This axle carries one wheel of a pool cleaner and turns with it in a plain plastic bearing. Measure from the axle's inner end.

The bearing is an 8.3 mm bore in the tray, from 5.0 to 31.2 mm. The wheel's plastic hub surrounds the axle from 31.8 to 52 mm, and the axle must not turn or slip in it. Inside the tray a nylon washer, 1.6 mm thick, lies between the bearing's inner face and whatever keeps the axle from pulling out. Nothing may stand more than 8 mm into the tray from that face.

The tyre's load acts at 39.2 mm: 70 N at worst, with the machine set down on two wheels. It runs in chlorinated water with grit and no grease. Volume is 80,000 a year.

A plain pin at 80,000 a year is a heading job, and the water asks for 316 stainless. The bore sets the diameter: 8 mm leaves 0.3 mm of play for grit and swelling.

Strength isn't the limit. At the bearing's end the moment is 70 N × 8 mm = 560 N·mm, which gives 11 MPa in an 8 mm pin.

A bought E-clip holds the axle, since it goes on from inside the tray after the wheel is in place. Its groove is 7 mm in diameter and runs from 2.05 to 3.0 mm, so the 0.9 mm clip has little shake. With the 1.6 mm washer that leaves 0.4 mm to the bearing face. The pin is 52 mm long with both ends chamfered. The groove is rolled, and so is a knurl from 34 mm outward, for the hub to grip. On a smooth pin the hub could turn or slip. The knurl is straight, 31 grooves 0.3 mm deep at 0.8 mm pitch, and stops the turning. A second rolled groove crosses it from 42 to 43 mm, 7 mm in diameter like the clip's, and stops the slipping: its shoulder of 9 mm² would take even 70 N sideways at 8 MPa. Rolling lifts the knurl's crests by some 0.1 mm, but they lie inside the hub, clear of the bearing.

The model, in build123d:

```python
"""Stub axle."""

from build123d import *

AXLE_D = 8
AXLE_LENGTH = 52
CLIP_D = 7
CLIP_T = 0.9
CLIP_AT = 3
KNURL_FROM, KNURLS, KNURL_DEPTH = 34, 31, 0.3  # straight, 0.8 pitch: keeps the hub from turning
HUB_GROOVE = (42, 43)  # as deep as the clip's: keeps the hub from slipping along the pin
SUB = Mode.SUBTRACT


def outline(points, plane=Plane.XY, radius=0):
    """A closed polygon on a plane; a third number rounds that corner."""
    with BuildSketch() as sketch:
        with BuildLine():
            Polyline([p[:2] for p in points], close=True)
        make_face()
        for p in points:
            if r := p[2] if len(p) > 2 else radius:
                fillet(sketch.vertices().sort_by_distance((*p[:2], 0))[0], r)
    face = sketch.face()
    return plane * (face if face.normal_at().Z > 0 else -face)


def turned(points, mode=Mode.ADD):
    """A profile of (radius, height) revolved about z."""
    revolve(outline(points, Plane.XZ), Axis.Z, mode=mode)


AXLE_PROFILE = [(0, 0), (AXLE_D / 2 - 0.5, 0), (AXLE_D / 2, 0.5), (AXLE_D / 2, AXLE_LENGTH - 1), (AXLE_D / 2 - 0.5, AXLE_LENGTH),
                (0, AXLE_LENGTH)]
CLIP_GROOVE = (CLIP_AT - CLIP_T - 0.05, CLIP_AT)

notch = outline([(AXLE_D / 2 - KNURL_DEPTH, 0), (AXLE_D / 2 + 0.1, -KNURL_DEPTH - 0.1), (AXLE_D / 2 + 0.1, KNURL_DEPTH + 0.1)])

with BuildPart() as axle:
    turned(AXLE_PROFILE)
    for start, end in (CLIP_GROOVE, HUB_GROOVE):
        turned([(CLIP_D / 2, start), (AXLE_D, start), (AXLE_D, end), (CLIP_D / 2, end)], SUB)
    # the knurl runs out through the outer chamfer
    with BuildSketch(Plane.XY.offset(KNURL_FROM)):
        with PolarLocations(0, KNURLS):
            add(notch)
    extrude(amount=AXLE_LENGTH - KNURL_FROM, mode=SUB)

result = axle.part
```
